- Locks a hand-turned sleeve to a fixed drum at any angle, without pushing the sleeve sideways on its bearings as it tightens.
- Datum: drum axis and the collar's middle plane.
- Drum: stainless steel, 112 mm across. It contains a radial M6 lock screw in the middle plane that must be reachable with the collar in place.
- Room: a recess in the sleeve, 137.5 mm across, with its floor 5.9 mm from the plane. On the other side a lip on the drum stands 5.9 mm from the plane.
- The sleeve drives the collar by one 5 mm pin, 62.5 mm from the axis, which reaches 2.1 mm past the middle plane.
- Opposite the pin, an M5 thumb screw with a 7.5 mm shoulder runs tangentially, 62.5 mm off the axis. It pulls 1,200 N.
- Must hold at least 42 Nm; must run free when released.
- Dry, in air, baked at 250 °C. 150 a year.

Squeezing the drum all round cancels the side force of tightening, so the brake is a slit ring. CuSn12 bronze rubs dry on stainless steel without galling.

The bore is 112.2 mm. Closing its 0.2 mm of play takes π × 0.2 = 0.63 mm at the slit, under one turn of the screw. At a friction of 0.16, even two concentrated contacts, each pressed with twice the screw's pull, give 4 × 0.16 × 1,200 × 0.056 = 43 Nm. That is close to the limit, so it needs testing.

The ring is turned to 136 mm and 11 mm wide, which leaves 0.75 mm to float in the recess. The pin works in a slot 5.06 mm wide and 6 mm long radially: it takes torque but lets the ring centre itself on the drum.

The slit is 7 mm wide so that the M6 lock screw passes through. One side is drilled 5.5 mm, the other tapped M5. Each has a flat seat 11 mm from the slit's middle.

The part in FreeCAD (millimetres):

```python
"""Brake collar."""

import FreeCAD as App
import Part
from FreeCAD import Vector

EDGE = 0.5
PLAY = 0.06
DRUM_D = 112
PIN_D = 5
BRAKE_OD = 136
BRAKE_W = 11
BRAKE_SLIT = 7
BRAKE_R = 62.5
BRAKE_PLAY = 0.2
BRAKE_SLOT_L = 6
BRAKE_D = 5
BRAKE_HOLE = 5.5
BRAKE_SINK_D = 8
BRAKE_SEAT = 11
BRAKE_BORE = DRUM_D + BRAKE_PLAY


def slot(separation, d):
    """A slot face along x, centred on the origin, with this distance between its arc centres."""
    x, r = separation / 2, d / 2
    outline = [
        Part.LineSegment(Vector(-x, -r, 0), Vector(x, -r, 0)),
        Part.Arc(Vector(x, -r, 0), Vector(x + r, 0, 0), Vector(x, r, 0)),
        Part.LineSegment(Vector(x, r, 0), Vector(-x, r, 0)),
        Part.Arc(Vector(-x, r, 0), Vector(-x - r, 0, 0), Vector(-x, -r, 0)),
    ]
    return Part.Face(Part.Wire([curve.toShape() for curve in outline]))


collar = Part.makeCylinder(BRAKE_OD / 2, BRAKE_W, Vector(0, 0, -BRAKE_W / 2))
collar = collar.cut(Part.makeCylinder(BRAKE_BORE / 2, BRAKE_W, Vector(0, 0, -BRAKE_W / 2)))
rims = [e for e in collar.Edges
        if isinstance(e.Curve, Part.Circle) and abs(2 * e.Curve.Radius - BRAKE_OD) < 0.001]
collar = collar.makeChamfer(EDGE, rims)

slit_l = BRAKE_OD - BRAKE_BORE
slit = Part.makeBox(slit_l, BRAKE_SLIT, 2 * BRAKE_W,
                    Vector(BRAKE_R - slit_l / 2, -BRAKE_SLIT / 2, -BRAKE_W))
pin_d = PIN_D + PLAY
pin_slot = slot(BRAKE_SLOT_L - pin_d, pin_d).translated(Vector(-BRAKE_R, 0, -BRAKE_W))
collar = collar.cut(slit).cut(pin_slot.extrude(Vector(0, 0, 2 * BRAKE_W)))

for side, d in (1, BRAKE_HOLE), (-1, BRAKE_D):  # clear on one side of the slit, tapped on the other
    seat = slot(BRAKE_SINK_D, BRAKE_SINK_D).rotated(Vector(0, 0, 0), Vector(1, 0, 0), -90 * side)
    seat = seat.translated(Vector(BRAKE_R + BRAKE_SINK_D / 2, side * BRAKE_SEAT, 0))
    collar = collar.cut(seat.extrude(Vector(0, side * BRAKE_R, 0)))
    hole = Part.makeCylinder(d / 2, BRAKE_SEAT, Vector(BRAKE_R, side * BRAKE_SEAT, 0), Vector(0, -side, 0))
    collar = collar.cut(hole)

result = collar.removeSplitter()
Part.show(result)
```
